Inside a mains fan motor, each supply core meets a winding lead at a small terminal on a plastic cover. The datum is the terminal's seat on the cover, at the centre of its peg.

- Peg: 2 mm across; its head is formed after soldering, 3.2 mm wide.
- Ribs on both sides stand 4.7 mm apart, 8 mm long and 2 mm high.
- The core, with 0.5 mm² of strands, arrives along the ribs from one end, and the winding lead from the other. Each must hold by itself while it is soldered.
- An earthed casting lies 8.5 mm above the seat, and an earthed tube 11.5 mm away along the ribs. Bare live metal must stay 3 mm from both.
- The next terminal's seat is 12.6 mm to the side.
- 230 V, 0.3 A; damp air.
- Three per motor, 600,000 a year.

At 600,000 a year, a progressive die is the natural choice, and tinned C260 brass bends and solders well. The current is small, so handling sets the 0.5 mm thickness.

The lug is a U, 8 mm long and 4.5 mm wide. That leaves 0.1 mm to each rib, and the ribs stop it turning on its peg. A 2.1 mm hole in the base takes the peg, and the 7 mm between the legs leaves room for the 3.2 mm head.

Each leg has a 1.2 mm eye, one for the core and one for the winding lead. A wire threaded through its eye, with its end bent sideways against the leg, stays put during soldering. The eyes sit 2.7 mm up, above the ribs. The legs end at 4.2 mm, which leaves 4.3 mm to the earthed casting and a 0.9 mm web above each eye, more than the sheet's thickness. The bends have an inside radius of one thickness.

CAD program (build123d, mm):

```python
"""Contact lug."""

from build123d import *

LUG_L, LUG_W, LUG_H, LUG_T, LUG_HOLE, LUG_EYE, EYE_Z = 8, 4.5, 4.2, 0.5, 2.1, 1.2, 2.7


def section(*corners):
    """A profile in the XZ plane, from corners (x, z) or (x, z, blend radius)."""
    with BuildSketch(Plane.XZ) as sketch:
        Polygon(*[c[:2] for c in corners], align=None)
        for r, z, blend in (c for c in corners if len(c) == 3):
            fillet(sketch.vertices().sort_by_distance((r, z, 0))[0], blend)
    return sketch.sketch.face()


outer, inner = LUG_L / 2, LUG_L / 2 - LUG_T
with BuildPart() as lug:
    extrude(section((-outer, LUG_H), (-outer, 0, 2 * LUG_T), (outer, 0, 2 * LUG_T), (outer, LUG_H),
                    (inner, LUG_H), (inner, LUG_T, LUG_T), (-inner, LUG_T, LUG_T), (-inner, LUG_H)), LUG_W / 2, both=True)
    Hole(LUG_HOLE / 2)
    with Locations(Location((0, 0, EYE_Z), (0, 90, 0))):  # one eye for the cable's core, one for the winding's end
        Hole(LUG_EYE / 2)

result = lug.part
```
